Two of these pins hang from a press head. Each finds a bush in a sprung nest, then pushes the nest down by that bush. Datum: the pin's axis at the underside of the head plate.

- The plate is 10 mm thick with a 6 mm H7 hole. There is room for an M5 nut on top.
- The bush has a 4.5 mm bore, opened to 4.9 mm at the mouth, an 11 mm head and is 10.5 mm long. The pin must bear on the head 50.5 mm below the datum.
- A hard post stands directly under the bush when the nest is down, so the pin may not pass through.
- Sideways error between pin and bush: up to 0.3 mm.
- Load: 147 N along the pin, 300,000 times a year.

A spanner must be able to hold it from below. Yearly need: 240.

Repeated entry wears the nose, so the steel must harden: 420 stainless, induction hardened to 52 HRC at the nose only. Thread, spigot and shank are turned in one chucking, which keeps the pin square to the plate.

The pilot is 3.9 mm, giving 0.3 mm all round in the bush, and its end tapers to 2 mm to find the bore. It is 6 mm long and stops 4.5 mm above the bush's lower end. Behind it the shoulder bears on a ring from 4.9 to 6.4 mm diameter; 147 N on 13 mm² is 11 MPa.

Above, a 5.97 mm spigot locates in the plate. The M5 thread begins 0.5 mm below the plate's top, so the nut clamps fully. The 10 mm shank seats against the plate and has two flats, 8 mm across, for the spanner. A 12 mm collar and a 7 mm neck follow below it.

CAD program (OpenSCAD, mm):

```openscad
// Guide pin. The pilot enters a bush of the nest top, and the shoulder behind it pushes the nest down.

$fn = 96;

SIDES = [-1, 1];
CONSOLE_TOP = 152;
DECK_T = 8;
DECK_TOP = CONSOLE_TOP + DECK_T;
STROKE = 160;  // from the raised pins to the closed nest
FLAT_L = 6;
SLIDE_Z = 381;
BLOCK_H = 19;
HEAD_Z = SLIDE_Z + BLOCK_H;
HEAD_T = 10;
PIN_SHANK = [10, 28];
PIN_COLLAR = [12, 11];
PIN_NECK = 7;
PILOT = [3.9, 6];
PIN_SPIGOT = 6;
PIN_STUD = 6;
PIN_FLATS = [8, 2];  // the flats: across, and from the head plate
RISER_T = 6;
NEST_T = 12;
FLOAT_T = 12;
FLOAT_TRAVEL = 3;
FLOAT_Z = DECK_TOP + RISER_T + NEST_T;
FLOAT_TOP = FLOAT_Z + FLOAT_T;
BUSH_HEAD = [11, 2.5];
PIN_SHOULDER_Z = FLOAT_TOP + BUSH_HEAD[1] - FLOAT_TRAVEL + STROKE;

// A body of revolution about z, from [diameter, z] corners.
module turned(profile) {
    rotate_extrude()
        polygon([for (p = profile) [p[0] / 2, p[1]]]);
}

// For a spanner.
module flats(across_flats, z0, z1) {
    for (s = SIDES)
        translate([0, s * across_flats * 3 / 4, (z0 + z1) / 2])
            cube([2 * across_flats, across_flats / 2, z1 - z0], center = true);
}

shank = PIN_SHANK[0];
shank_l = PIN_SHANK[1];
collar = PIN_COLLAR[0];
collar_l = PIN_COLLAR[1];
pilot = PILOT[0];
shoulder = PIN_SHOULDER_Z - HEAD_Z;
spigot = PIN_SPIGOT - 0.03;
tip = shoulder - PILOT[1];
neck = -shank_l - collar_l;
top = HEAD_T + PIN_STUD;

difference() {
    turned([
        [0, top], [3.8, top], [5, top - 0.6],
        [5, HEAD_T - 0.5], [3.8, HEAD_T - 0.5], [3.8, HEAD_T - 2.5], [5, HEAD_T - 2.5],
        [spigot, HEAD_T - 3], [spigot, 0],
        [shank, 0], [shank, -shank_l],
        [collar, -shank_l], [collar, neck + 1], [collar - 2, neck],
        [PIN_NECK + 1, neck], [PIN_NECK, neck - 0.5],
        [PIN_NECK, shoulder + 0.3], [PIN_NECK - 0.6, shoulder],
        [pilot, shoulder], [pilot, tip + 1.5], [2, tip], [0, tip]
    ]);
    flats(PIN_FLATS[0], -PIN_FLATS[1] - FLAT_L, -PIN_FLATS[1]);
}
```
